- Turning shoulder of a hoisted welding robot; keep it light. 3,000 yearly.
- Datum: J1 axis on the reducer's top face; x forward, y left, z up.
- Reducer below: 180 pilot, eight M10 on 204.
- On axis: gear 172 across, z26–42; bearing 70×90×10 from z46; seal 60×80×8 from z58; 64 cable hole.
- J1 motor on z72, shaft down, 104 off axis at 202.5°: 110 spigot, four M8 on 145, 44 pinion.
- J2 axis: x150, z180. Reducer on y62: 160 pilot, sixteen M8 on 175. Motor on y12, same fit as J1's.
- 20 mm stop pins: below at (0,−126); beside J2 at radius 110, −107° and 177° from upright, forward positive.
- On top: M6 pairs, 30 apart, at (17,−75.3) along x and (−96,60) along y; M10 eyebolts at (0,−126), (6,72), (−184,13).
- M6 grease nipples for both drives.
- J2 peak: 1,029 N·m.

Two gear rooms at right angles, a deck and a cheek call for a casting. Aluminium A356, heat-treated to T6, keeps the hoisted mass down, and sand suits a piece this large with two cores.

It is cast on its side. The parting lies at y = 26, inside the cheek, so both J2 faces and their bosses draw freely. One core makes the room for the J1 gear and pinion, the other the J2 reducer's bore.

The cheek is 50 mm between its machined faces. The reducer's bore stops at y = 31 and leaves a 19 mm floor, which carries the motor's 110 mm bore. The M8 threads at the reducer are 17 mm deep, about two diameters, since aluminium needs the length.

The deck is 22 mm thick and carries the J1 motor, the brackets and the rear eyebolt, whose thread goes right through. The eight M10 clamp 32 mm of metal. A lug and two bosses hold the stop pins, so a crash doesn't load the gear rooms' walls directly.

CAD program (CadQuery, mm):

```python
"""Turret. Here z counts from the underside of the robot's base: the brief's datum lies at z = 270."""

import math
import cadquery as cq

FRONT, LEFT, UP = cq.Vector(1, 0, 0), cq.Vector(0, 1, 0), cq.Vector(0, 0, 1)
RIGHT = -LEFT
DOWN = -UP


def spot(point, out=UP, turn=0):
    """The plane at a point that faces out, turned about the positive axis of that direction."""
    t = math.radians(turn)
    x_dir = cq.Vector(math.sin(t), 0, math.cos(t)) if out.y else cq.Vector(math.cos(t), math.sin(t), 0)
    return cq.Plane(point, x_dir, out)


def polar(centre, out, radius, angle):
    return centre + spot(centre, out, angle).xDir * radius


def ring(centre, out, circle, count, start=0):
    return [polar(centre, out, circle / 2, start + k * 360 / count) for k in range(count)]


def level(points, out, height):
    """The points, shifted along the axis of out to that coordinate."""
    axis = cq.Vector(*(abs(v) for v in out.toTuple()))
    return [p + axis * (height - p.dot(axis)) for p in points]


def oblong(x0, x1, y0, y1):
    return [(x0, y0), (x1, y0), (x1, y1), (x0, y1)]


SHOULDER_X = 150
SHOULDER_Z = 450
J2_RANGE = (-90, 160)
SHOULDER = cq.Vector(SHOULDER_X, 0, SHOULDER_Z)
PITCH = {3: 0.5, 4: 0.7, 5: 0.8, 6: 1, 8: 1.25, 10: 1.5, 12: 1.75}
CLEAR = {3: 3.4, 4: 4.5, 5: 5.5, 6: 6.6, 8: 9, 10: 11, 12: 13.5}
WASHER = {6: (6.4, 12, 1.6), 8: (8.4, 16, 1.6), 10: (10.5, 18, 1.6)}  # ISO 7089, and ISO 7092 for M10: bore, outside, thickness
STOCK, DRAFT, LEAD_IN = 2.5, 2, 0.5
PRESS = 0.03
SEAT = 0.008
PILOT_PLAY = 0.06  # in the milled seat of a bought reducer
GROMMET_LIP = 2
GROMMET_LAP = 3
MOTOR_CORNERS, MOTOR_SPIGOT, MOTOR_CIRCLE = 165, 110, 145
REDUCER_OUTER, REDUCER_PILOT, REDUCER_CIRCLE, REDUCER_SCREWS = 190, 160, 175, 16
CASE_SEAT = 62
J1_PILOT = 180
J1_CASE_CIRCLE = 204
PIPE_D = 60
GEAR_MODULE, J1_PINION_TEETH, CENTRE_GEAR_TEETH = 2, 20, 84
CENTRE_BEARING_OUTER, CENTRE_BEARING_WIDTH, CENTRE_BEARING_Z = 90, 10, 316
PIPE_SEAL_OUTER, PIPE_SEAL_WIDTH, PIPE_SEAL_Z = 80, 8, 328
J1_MOTOR_ANGLE = 202.5
J1_WAY, J1_WAY_Z = PIPE_D + 4, PIPE_SEAL_Z + PIPE_SEAL_WIDTH + GROMMET_LIP  # the harness leaves the turret through a grommet
TURRET_LOW, TURRET_SEAT, TURRET_TOP, TURRET_PARTING, DECK_T = 270, 302, 342, 26, 22
J1_MOTOR_AT = polar(UP * TURRET_TOP, UP, GEAR_MODULE * (J1_PINION_TEETH + CENTRE_GEAR_TEETH) / 2, J1_MOTOR_ANGLE)
CHEEK_R, CHEEK_BACK, J2_FLOOR = 104, 12, 31
J2_MOTOR_AT = SHOULDER + LEFT * CHEEK_BACK
DRUM_ROWS = [(TURRET_LOW - 6, -116, 114, -115, 115), (290, -116, 114, -115, 115), (325, -116, 116, -114, 114), (336, -110, 109, -108, 106), (349, -92, 94, -88, 84)]
STOP_PIN_D = 20
STOP_PIN_L = 65
STOP_PIN_OUT = 28
STOP_D = 26
STOP_BOSS = 38
J1_STOP_R = 126
J2_STOP_R = 110
J2_LUG = (-10, 10)
OVERRUN = 0.5
J2_GAP = math.degrees(math.asin(STOP_D / 2 / J2_STOP_R)) + OVERRUN
J2_STOP_ANGLES = (J2_RANGE[0] + J2_LUG[0] - J2_GAP, J2_RANGE[1] + J2_LUG[1] + J2_GAP)
TRUNK_CLIP = 17
CLIP_WALL = 2.8
CLIP_HOLE = TRUNK_CLIP / 2 + 8.5  # from the bundle to the screw
BRACKET_PITCH = 30
BRACKET_REACH = 64
BRACKET_BACK = BRACKET_REACH + TRUNK_CLIP / 2 + CLIP_WALL  # puts the bundle on the J1 axis

# Holes are (kind, points, out, d, depth); kind: drill, flat, pocket, bore (H7, with lead-in), ream, tap, or tap through
J1_BORES = [("bore", [UP * TURRET_LOW], DOWN, J1_PILOT + PILOT_PLAY, 9),
            ("pocket", [UP * (TURRET_LOW + 9)], DOWN, GEAR_MODULE * (CENTRE_GEAR_TEETH + 2) + 4, CENTRE_BEARING_Z - TURRET_LOW - 11),
            ("bore", [UP * (CENTRE_BEARING_Z - 2)], DOWN, CENTRE_BEARING_OUTER - 2 * SEAT, CENTRE_BEARING_WIDTH + 2),
            ("bore", [UP * (PIPE_SEAL_Z - 2)], DOWN, PIPE_SEAL_OUTER, PIPE_SEAL_WIDTH + 2),
            ("pocket", [UP * (PIPE_SEAL_Z + PIPE_SEAL_WIDTH)], DOWN, J1_WAY + 2 * GROMMET_LAP + 1, GROMMET_LIP),
            ("pocket", [UP * J1_WAY_Z], DOWN, J1_WAY, 12)]
TURRET_POINTS = ring(UP * TURRET_LOW, UP, J1_CASE_CIRCLE, 8)
TURRET_HOLES = ("drill", TURRET_POINTS, DOWN, CLEAR[10], TURRET_SEAT - TURRET_LOW)
TURRET_SEATS = ("flat", level(TURRET_POINTS, UP, TURRET_TOP + 8), UP, WASHER[10][1] + 1, TURRET_TOP + 8 - TURRET_SEAT)
J1_MOTOR_BORES = [("bore", [J1_MOTOR_AT], UP, MOTOR_SPIGOT, 8), ("pocket", [J1_MOTOR_AT + DOWN * 8], UP, 47, 53)]
J1_MOTOR_TAPS = ("tap", ring(J1_MOTOR_AT, UP, MOTOR_CIRCLE, 4, J1_MOTOR_ANGLE + 45), UP, 8, 12)
DECK_FACES = [(-240, 20, -190, 160), (190, -60, -170, -8)]  # behind and beside the cheek
PIPE_BRACKET_AT, LOOP_BRACKET_AT = cq.Vector(CLIP_HOLE, -BRACKET_BACK, TURRET_TOP), cq.Vector(-96, 60, TURRET_TOP)
DECK_TAPS = ("tap", [p + way * (k * BRACKET_PITCH / 2) for p, way in ((PIPE_BRACKET_AT, FRONT), (LOOP_BRACKET_AT, LEFT)) for k in (-1, 1)], UP, 6, 11)
STOP_HOLE_D, STOP_HOLE_DEPTH = STOP_PIN_D - PRESS, STOP_PIN_L - STOP_PIN_OUT + 1
J1_STOP_HOLE = ("ream", [cq.Vector(0, -J1_STOP_R, TURRET_LOW)], DOWN, STOP_HOLE_D, STOP_HOLE_DEPTH)
LIFTING_TAPS = ("tap", [cq.Vector(x, y, TURRET_TOP) for x, y in ((0, -J1_STOP_R), (6, 72))], UP, 10, 16)  # for two of three swivel eyebolts, round the folded robot's centre of mass
REAR_LIFTING_TAP = ("tap through", [cq.Vector(-184, 13, TURRET_TOP)], UP, 10, DECK_T)  # an eye of DIN 580's size, 45 across on a collar of 25, turns clear of motor and bracket
J1_INLET = ("tap through", [polar(UP * TURRET_TOP, UP, 64, 110)], UP, 6, TURRET_TOP - CENTRE_BEARING_Z + 2)  # for grease
J2_INLET = ("tap through", [J2_MOTOR_AT + UP * 73], RIGHT, 6, J2_FLOOR - CHEEK_BACK)
J2_FACE = ("pocket", [SHOULDER + LEFT * (CASE_SEAT + 3)], LEFT, REDUCER_OUTER + 52, 3)
J2_PAD = ("pocket", [J2_MOTOR_AT + RIGHT * 3], RIGHT, MOTOR_CORNERS + 10, 3)
J2_BORE = ("bore", [SHOULDER + LEFT * CASE_SEAT], LEFT, REDUCER_PILOT + PILOT_PLAY, CASE_SEAT - J2_FLOOR)
J2_CASE_TAPS = ("tap", ring(SHOULDER + LEFT * CASE_SEAT, LEFT, REDUCER_CIRCLE, REDUCER_SCREWS), LEFT, 8, 17)
J2_STOP_POINTS = [polar(SHOULDER + LEFT * CASE_SEAT, LEFT, J2_STOP_R, a) for a in J2_STOP_ANGLES]
J2_STOP_HOLES = ("ream", J2_STOP_POINTS, LEFT, STOP_HOLE_D, STOP_HOLE_DEPTH)
J2_STOP_FACES = ("pocket", level(J2_STOP_POINTS, LEFT, CASE_SEAT + 3), LEFT, STOP_BOSS + 6, 3)
J2_MOTOR_BORE = ("bore", [J2_MOTOR_AT], RIGHT, MOTOR_SPIGOT, J2_FLOOR - CHEEK_BACK)
J2_MOTOR_TAPS = ("tap", ring(J2_MOTOR_AT, LEFT, MOTOR_CIRCLE, 4, 45), RIGHT, 8, 12)


def outline(corners, on):
    """Draws lines from corner to corner, still open at the end; a third number rounds that corner."""
    sketch = on.moveTo(*corners[0])
    for before, here, after in zip(corners, corners[1:], corners[2:] + corners[:1]):
        r = sum(here[2:])
        if not r:
            sketch = sketch.lineTo(*here)
            continue
        corner = cq.Vector(*here[:2])
        a, b = ((cq.Vector(*p[:2]) - corner).normalized() for p in (before, after))
        half = a.getAngle(b) / 2
        start = corner + a * (r / math.tan(half))
        middle = corner + (a + b).normalized() * (r / math.sin(half) - r)
        end = corner + b * (r / math.tan(half))
        sketch = sketch.lineTo(start.x, start.y).threePointArc((middle.x, middle.y), (end.x, end.y))
    return sketch


def prism(corners, low, height):
    return outline(corners, cq.Workplane("XY", origin=(0, 0, low))).close().extrude(height)


def revolved(corners, on):
    """Revolves corners (radius, height, rounding) about the plane's normal."""
    section = cq.Workplane(cq.Plane(on.origin, on.xDir, -on.yDir))
    return outline(corners, section).close().revolve(360, (0, 0, 0), (0, 1, 0))


def boss(d, low, high, on):
    """A cast boss, d across at its top."""
    foot = d / 2 + abs(high - low) * math.tan(math.radians(2 * DRAFT))
    return revolved([(0, low), (foot, low), (d / 2, high), (0, high)], on)


def tap_drill(d):
    return round(d - PITCH[d] + 0.01, 1)


def drilled(*patterns):
    """The cutters for patterns of holes and bores. A blind thread has its tap drill under it."""
    cutters = []
    for kind, points, out, d, depth in patterns:
        section = [(0, 0), (d / 2, 0), (d / 2, -depth), (0, -depth)]
        if kind == "tap":
            r, deep = tap_drill(d) / 2, depth + 2 * PITCH[d]
            section[3:] = [(r, -depth), (r, -deep), (0, -deep - r * math.tan(math.radians(20)))]
        if kind == "bore":
            section[1:2] = [(d / 2 + LEAD_IN, 0), (d / 2, -LEAD_IN)]
        hole = revolved(section, cq.Plane.named("XY")).val()
        cutters += [hole.moved(cq.Location(spot(p, out, 10))) for p in points]
    return cq.Workplane("XY").newObject(cutters)


def cast_section(z, x0, x1, y0, y1, above, below, mid):
    """A full oval across Z, widest at the parting mid and drafted from there."""
    x, half, edges = (x0 + x1) / 2, (x1 - x0) / 2, []
    for high, power in ((y1 - mid, above), (y0 - mid, below)):
        lean = math.tan(math.radians(1.5)) * abs(high)
        turns = [k * math.pi / 400 for k in range(401)]
        rise = [abs(math.sin(t)) ** (2 / power) if 0 < k < 400 else 0 for k, t in enumerate(turns)]
        fine = [(x + (half - lean * r) * math.copysign(abs(math.cos(t)) ** (2 / power), math.cos(t)), mid + high * r) for t, r in zip(turns, rise)]
        run = [0]
        for a, b in zip(fine, fine[1:]):
            run.append(run[-1] + math.dist(a, b))
        points = [cq.Vector(*fine[0], z)]
        for s in (run[-1] * k / 16 for k in range(1, 16)):
            i = sum(v <= s for v in run) - 1
            a, b = cq.Vector(*fine[i], z), cq.Vector(*fine[i + 1], z)
            points.append(a + (b - a) * ((s - run[i]) / (run[i + 1] - run[i])))
        points.append(cq.Vector(*fine[-1], z))
        ways = [cq.Vector(-lean, way * high, 0).normalized() * (run[-1] / 16) for way in (1, -1)]
        edges.append(cq.Edge.makeSpline(points, tangents=ways, parameters=list(range(17)), scale=False))
    return cq.Wire.assembleEdges(edges)


def evened(rows, count):
    """Rows at even steps, on curves through the given ones that never overshoot."""
    steps = [math.hypot(b[0] - a[0], max(abs(v - u) for u, v in zip(a[1:5], b[1:5]))) for a, b in zip(rows, rows[1:])]
    rates = [[(v - u) / h for u, v in zip(a, b)] for a, b, h in zip(rows, rows[1:], steps)]
    slopes = [rates[0], *([2 * p * q / (p + q) if p * q > 0 else 0 for p, q in zip(a, b)] for a, b in zip(rates, rates[1:])), rates[-1]]
    for i in range(count):
        s, k = i * sum(steps) / (count - 1), 0
        while k < len(steps) - 1 and s > steps[k]:
            s, k = s - steps[k], k + 1
        t, h = s / steps[k], steps[k]
        yield [(1 + 2 * t) * (1 - t) ** 2 * a + t * (1 - t) ** 2 * h * p + t * t * (3 - 2 * t) * b + t * t * (t - 1) * h * q
               for a, b, p, q in zip(rows[k], rows[k + 1], slopes[k], slopes[k + 1])]


def sculpted(rows, mid, count=20):
    """Lofts a cast body along Z through rows (z, x0, x1, y0, y1, fullness above, fullness below)."""
    return cq.Workplane(obj=cq.Solid.makeLoft([cast_section(*row, mid) for row in evened(rows, count)]))


def roof(low, high, parting):
    """Drafts level faces at these heights both ways from a parting across y."""
    fall = 200 * math.tan(math.radians(1.2))
    corners = [(parting - 200, low + fall), (parting, low), (parting + 200, low + fall), (parting + 200, high - fall), (parting, high), (parting - 200, high - fall)]
    return cq.Workplane("YZ", origin=(-300, 0, 0)).polyline(corners).close().extrude(600)


def slab(sketch, parting, low, high, rounds):
    """A cast wall across y, drafted both ways from its sketch on the parting, its two rims rounded."""
    middle = sketch.val()
    halves = []
    for y in (low, high):
        rim = middle.offset2D(-abs(y - parting) * math.tan(math.radians(DRAFT)), "intersection")[0]
        halves.append(cq.Solid.makeLoft([middle, rim.translate(cq.Vector(0, y - parting, 0))]))
    wall = cq.Workplane(obj=halves[0]).union(cq.Workplane(obj=halves[1]))
    return wall.faces("<Y").edges().fillet(rounds[0]).faces(">Y").edges().fillet(rounds[1])


DECK_OUTLINE = [(-200, TURRET_PARTING), (-199, 0, 12), (-134, -130, 24), (46, -92, 10), (50, TURRET_PARTING), (-76, 88, 8), (-110, 88, 6), (-114, 38, 8)]
SUMP_OUTLINE = [(-125.5, TURRET_PARTING), (-123.5, -68, 22), (-16, -98), (18, TURRET_PARTING), (-100, 56)]
J1_LUG_OUTLINE = [(-25, -70), (-22, -J1_STOP_R - 22, 20), (22, -J1_STOP_R - 22, 20), (25, -70)]

crown = [(p.x, p.z) for p in (polar(SHOULDER, LEFT, CHEEK_R, a) for a in (-68, 30, 128))]
cheek = (
    outline([crown[-1], (94, 270, 14), (36, 290, 14), (25, 420, 14), crown[0]], cq.Workplane("XZ", origin=(0, TURRET_PARTING, 0)))
    .threePointArc(crown[1], crown[2])
    .close()
)

# carries the J1 motor, the harness brackets and the rear eyebolt
deck = prism(DECK_OUTLINE, TURRET_TOP - 24, 36).intersect(roof(TURRET_TOP - DECK_T, TURRET_TOP + 20, TURRET_PARTING))

turret = (
    sculpted([(*row, 1.9, 2.35) for row in DRUM_ROWS], TURRET_PARTING, 12)
    .union(deck)
    .union(prism(SUMP_OUTLINE, TURRET_LOW - 8, 70))  # round the pinion
    .union(prism(J1_LUG_OUTLINE, TURRET_LOW - 8, 90))  # holds the J1 stop pin
    .intersect(roof(TURRET_LOW - 5, TURRET_TOP + 5, TURRET_PARTING))
    .union(slab(cheek, TURRET_PARTING, CHEEK_BACK + 1, CASE_SEAT - 2, (10, 4)))
    .union(boss(REDUCER_OUTER + 6, CASE_SEAT - 6, CASE_SEAT + STOCK, spot(SHOULDER, LEFT)))
    .union(boss(MOTOR_CORNERS + 4, CHEEK_BACK + 4, CHEEK_BACK - STOCK, spot(SHOULDER, LEFT)))
)
for at in level(J2_STOP_POINTS, LEFT, 0):
    r = STOP_BOSS / 2
    turret = turret.union(revolved([(0, CHEEK_BACK + 2), (r + 1, CHEEK_BACK + 2, 5), (r + 1.5, TURRET_PARTING), (r, CASE_SEAT + STOCK), (0, CASE_SEAT + STOCK)], spot(at, LEFT, 45)))

turret = turret.cut(prism(oblong(-300, 300, -300, 300), TURRET_LOW - 20, 20))
for area in DECK_FACES:
    turret = turret.cut(prism(oblong(*area), TURRET_TOP, 8))
turret = (
    turret
    .cut(drilled(*J1_BORES, TURRET_HOLES, TURRET_SEATS, *J1_MOTOR_BORES, J1_MOTOR_TAPS, DECK_TAPS, J1_STOP_HOLE, LIFTING_TAPS, REAR_LIFTING_TAP, J1_INLET))
    .cut(drilled(J2_FACE, J2_PAD, J2_BORE, J2_MOTOR_BORE, J2_CASE_TAPS, J2_MOTOR_TAPS, J2_INLET))
    .cut(drilled(J2_STOP_FACES, J2_STOP_HOLES))
)

result = turret
```
